To open a pressure column, the operator couples the piston to the steel lid and lifts both out together. Your piece is the coupling, worked by fingers from above. Datum: the lid's underside. The lid is 12 mm thick there, with a 10 mm hole.

The parked piston has a steel hub below the hole: a 15 mm well, 0.5 to 11 mm under the datum, then an M8 × 1 thread down to 18.5 mm. Uncoupled, your piece must clear that thread, because the piston then travels away. Coupled, it pulls with up to 150 N. It must never fall out of the lid, must seal against 8 bar in both positions, and should show at a glance which one it is in. The nearest fitting's edge is 23.5 mm from the axis. Sodium hydroxide, ethanol. 100 a year.

Stainless on stainless threads can seize, and this one is worked often, so I turn the screw from PEEK, which also stands the sodium hydroxide.

The M8 × 1 tip ends 10.5 mm below the lid when drawn back, 0.5 mm clear of the hub's thread. It travels 6.5 mm, which gives 6 mm of engagement. The knurled head, 16 mm across, then rests on the lid and carries the 150 N; the thread relief sees 4.4 MPa. Uncoupled, the head stands 6.5 mm proud, and that is the sign.

The 9.9 mm shank has a groove for a 1.5 mm O-ring with a 7.5 mm root. The squeeze is 17%, and the groove stays inside the lid at both ends of the travel. A second groove, 7 mm in diameter at the lid's underside, takes a retaining clip that fits into the hub's well. It holds the screw in against 63 N of pressure.

The part in FreeCAD (millimetres):

```python
"""Draw screw. Drawn back, with its clip under the lid at z = 0."""

import FreeCAD as App
import Part
from FreeCAD import Vector

EDGE = 0.5
ROOF_T = 12
PORT_PITCH = 1
VENT_BORE = 10
VENT_THREAD = 8
VENT_HEAD_D = 16
VENT_HEAD_Z = 16
VENT_TOP = 24
VENT_ROOT = 7.5
VENT_PLAY = 0.1
DRAW_TRAVEL = 6.5
DRAW_TIP = -10.5
DRAW_COLLAR = -2.5
DRAW_GROOVE = (7.5, 9.5)
CLIP_BORE = 7
CLIP_T = 0.9
CLIP_PLAY = 0.05
DRAW_HEAD = ROOF_T + DRAW_TRAVEL, ROOF_T + DRAW_TRAVEL + VENT_TOP - VENT_HEAD_Z


def cylinder(d, z0, z1):
    """A cylinder of diameter d on the z axis, from z0 up to z1."""
    return Part.makeCylinder(d / 2, z1 - z0, Vector(0, 0, z0))


def rims(p, d, *heights):
    """The round edges of diameter d at these heights."""
    return [
        e for e in p.Edges
        if isinstance(e.Curve, Part.Circle)
        and abs(2 * e.Curve.Radius - d) < 0.001
        and any(abs(e.Curve.Center.z - z) < 0.001 for z in heights)
    ]


shank_d = VENT_BORE - VENT_PLAY
thread_end = DRAW_COLLAR - 2 * PORT_PITCH
clip_z = -CLIP_T - CLIP_PLAY

p = cylinder(VENT_THREAD, DRAW_TIP, thread_end)  # M8 x 1
p = p.multiFuse([
    cylinder(VENT_THREAD - 1.4 * PORT_PITCH, thread_end, DRAW_COLLAR),
    cylinder(shank_d, DRAW_COLLAR, clip_z),
    cylinder(CLIP_BORE, clip_z, 0),
    cylinder(shank_d, 0, DRAW_GROOVE[0]),
    cylinder(VENT_ROOT, *DRAW_GROOVE),
    cylinder(shank_d, DRAW_GROOVE[1], DRAW_HEAD[0]),
    cylinder(VENT_HEAD_D, *DRAW_HEAD),  # knurled
]).removeSplitter()
p = p.makeChamfer(EDGE, rims(p, VENT_HEAD_D, *DRAW_HEAD) + rims(p, VENT_THREAD, DRAW_TIP))

result = p
Part.show(result)
```
